Installers need the wire colours in sight between the terminal towers of a patch panel row. Please design what carries them: one piece across three covers, which also hides the screw wells along the middle (5.2 mm across, centred 3.4 mm off the centre line). The covers are spaced 146.2 mm apart and the row is 437.8 mm long. Towers begin 7.8 mm from the centre line. Rigid lips, 8 mm long, hook 0.8 mm inwards, 0.45 mm above the flat top. Each cover has a facing pair at 67 mm to the right of its middle, their inner walls 5.5 mm from the centre line, and a single one 67 mm to the left, on the upper side, its wall at 7.2 mm. It must come off by hand when a module is changed. Two per panel, 40,000 a year.

The lips are rigid, so the strip has to give: it is PET film, 0.25 mm thick, which can be bowed by hand, tucked under them and lies loosely in their 0.45 mm. A steel-rule die cuts it.

At 14 mm wide it covers the wells, clears the towers by 0.8 mm and reaches 0.6 mm under the single lips. The paired lips stand closer in, so there the film is necked to 10.6 mm, which leaves 0.2 mm to each wall and the same 0.6 mm under each lip. The necks are 10 mm long for 8 mm lips, and their ends keep the strip from sliding along the row. The right-hand neck runs out through the end of the strip. The length of 436 mm stops 0.9 mm short of the row at both ends.

The part in CadQuery (millimetres):

```python
"""Wiring strip. Film that runs between the towers of three covers, necked at their lips."""

import cadquery as cq

MODULE_PITCH = 146.2
WIRING_L, WIRING_W, WIRING_T, NECK_L, NECK_W = 436, 14, 0.25, 10, 10.6
LIP_X = 67

notches = (
    cq.Workplane("XY")
    .center(LIP_X, 0)
    .rarray(MODULE_PITCH, WIRING_W, 3, 2)
    .rect(NECK_L, WIRING_W - NECK_W)
    .extrude(WIRING_T)
)

strip = (
    cq.Workplane("XY")
    .rect(WIRING_L, WIRING_W)
    .extrude(WIRING_T)
    .cut(notches)
)

result = strip
```
